- Closes the right half of a robot's base in a cleanroom; it is wiped with isopropanol and carries no load.
- Datum: the base's upright axis, y rearward, heights from the foot's rim.
- It wraps a foot and a top plate, both octagons 333.6 mm across flats with corners cut 46.3. The top plate's overhang is 488 mm above the rim.
- Another cover closes the left half. The seams lie on the middle plane, front and rear, under strips 19 mm wide. M5 strip screws stand on that plane at heights 35 and 455.
- A connector panel lies against the inside of the right flat. Its sockets and plugs fill y −80.5 to −20.5, heights 29 to 168.5. It has M3 threads at y −88 and −12, heights 22 and 179.
- It must come off for service without unplugging the panel's inner wiring.
- 40 a year.

A half octagon is four bends of 45° in one strip, so I cut it by laser from 1.2 mm stainless 304 and fold it. The steel stands the wiping without a coating.

It is 487.7 mm high, which leaves 0.3 mm under the overhang. Each seam edge stops 0.3 mm short of the middle plane, so two covers never butt before they lie flat. The strip screws stand on that plane, so each edge has half-round notches where they pass, and the strip clamps both covers at once.

The window is 66 × 147 mm, 2.5 to 4 mm clear of the connectors all round. Four 3.4 mm holes beside it hold the sheet to the panel. The panel itself stays on the foot when the cover is drawn off to the right.

The outer top and bottom edges and the window's rim are broken by 0.3 mm, for hands and wiping cloths.

The model, in OpenSCAD:

```openscad
// Right cover.

$fn = 96;
eps = 0.01;

// clearance holes of the metric screws
M3_CLEAR = 3.4;
M5_CLEAR = 5.5;

SHEET_EDGE = 0.3;
BASE_W = 336;
BASE_CUT = 47;
BASE_H = 505;
COVER_T = 1.2;
COVER_GAP = 0.3;
INSIDE = BASE_W / 2 - COVER_T;
FOOT_RIM = 6;
TOP_RIM = 11;
STRIP_SCREW_ZS = [41, 461];
PANEL_Y = -50;
PANEL_WINDOW_W = 66;
PANEL_WINDOW_ZS = [31, 178];
PANEL_SCREW_PITCH = 76;
PANEL_SCREW_ZS = [28, 185];

window = true;

height = BASE_H - TOP_RIM - FOOT_RIM - COVER_GAP;

module octagon(inset = 0, r = 0) {
    a = BASE_W / 2 - inset;
    b = a - (BASE_CUT - inset * (2 - sqrt(2)));
    offset(r = r) offset(delta = -r)
        polygon([[a, -b], [a, b], [b, a], [-b, a],
                 [-a, b], [-a, -b], [-b, -a], [b, -a]]);
}

// The full octagonal column, its outer edges chamfered at both ends
module skin() {
    hull() {
        linear_extrude(height)
            octagon(SHEET_EDGE, 2 * COVER_T - SHEET_EDGE);
        translate([0, 0, SHEET_EDGE])
            linear_extrude(height - 2 * SHEET_EDGE)
                octagon(0, 2 * COVER_T);
    }
}

module shell() {
    difference() {
        skin();
        translate([0, 0, -eps])
            linear_extrude(height + 2 * eps)
                octagon(COVER_T, COVER_T);
        // only the right half stays
        translate([COVER_GAP - BASE_W, -BASE_W, -eps])
            cube([BASE_W, 2 * BASE_W, height + 2 * eps]);
    }
}

module strip_holes() {
    for (z = STRIP_SCREW_ZS)
        translate([0, 0, z - FOOT_RIM])
            rotate([90, 0, 0])
                cylinder(d = M5_CLEAR, h = BASE_W + 2 * eps, center = true);
}

module window_outline(grow = 0) {
    r = 2;
    offset(r = r + grow)
        square([PANEL_WINDOW_W - 2 * r,
                PANEL_WINDOW_ZS[1] - PANEL_WINDOW_ZS[0] - 2 * r], center = true);
}

module panel_window() {
    translate([INSIDE, PANEL_Y, (PANEL_WINDOW_ZS[0] + PANEL_WINDOW_ZS[1]) / 2 - FOOT_RIM])
        rotate([90, 0, 90]) {
            translate([0, 0, -eps])
                linear_extrude(COVER_T + 2 * eps)
                    window_outline();
            // chamfer on the outside
            hull() {
                translate([0, 0, COVER_T - SHEET_EDGE])
                    linear_extrude(eps)
                        window_outline();
                translate([0, 0, COVER_T + eps])
                    linear_extrude(eps)
                        window_outline(SHEET_EDGE + eps);
            }
        }
}

module panel_holes() {
    for (s = [-1, 1], z = PANEL_SCREW_ZS)
        translate([INSIDE - eps, PANEL_Y + s * PANEL_SCREW_PITCH / 2, z - FOOT_RIM])
            rotate([90, 0, 90])
                cylinder(d = M3_CLEAR, h = COVER_T + 2 * eps);
}

difference() {
    shell();
    strip_holes();
    if (window) {
        panel_window();
        panel_holes();
    }
}
```
